- Holds the outer ring of a motor's rear ball bearing in its seat, so that the shaft cannot creep forward.
- Datum: the ring's front face, on the shaft axis.
- Outer ring: 52 outside, 34.2 inside. It stands 0.15 proud of the aluminium hub round it.
- The inner ring, 33.6 across, and the shaft turn inside and must not be touched.
- Three M4 threads in the hub's bosses, on radius 36, at 90°, 210° and 330°.
- Cable windows in the shield begin at radius 45.5 and stay open.
- 30 mm free ahead of the datum, then the winding.
- Load: 120 N of forward pull on the shaft.
- About 120 °C, dry. 2,500 a year.

A flat ring does this job. At 2,500 a year I cut it by laser from 3.04 mm S235 and need no press tool; tumbling takes the burr off, and zinc keeps rust away from the bearing.

The bore of 44 mm laps the flat face of the bearing's outer ring by about 3.5 mm and stays 5 mm clear of the turning inner ring. The outside is 86 mm: that leaves 4.7 mm of metal beyond the 4.5 mm screw holes and 2.5 mm to the cable windows.

Since the bearing stands 0.15 mm proud, the plate touches it first, and the three screws draw the plate down onto it. The ring is therefore clamped without play. The 120 N pull comes to only 40 N a screw.

The part in CadQuery (millimetres):

```python
"""Bearing retainer."""

import math
import cadquery as cq

CLEARANCE = {3: 3.4, 4: 4.5, 5: 5.5, 6: 6.6}
REAR_BORE = 44
RETAINER_D, RETAINER_T, RETAINER_SCREW_R, RETAINER_ANGLES = 86, 3.04, 36, (90, 210, 330)


def polar(r, angle):
    return r * math.cos(math.radians(angle)), r * math.sin(math.radians(angle))


RETAINER_SCREWS = [polar(RETAINER_SCREW_R, a) for a in RETAINER_ANGLES]


def screwed_ring(outside, bore, d, places, thickness):
    """A flat ring with clearance holes for screws of d."""
    return (
        cq.Workplane("XY")
        .circle(outside / 2)
        .circle(bore / 2)
        .pushPoints(places)
        .circle(CLEARANCE[d] / 2)
        .extrude(thickness)
    )


retainer = screwed_ring(RETAINER_D, REAR_BORE, 4, RETAINER_SCREWS, RETAINER_T)

result = retainer
```
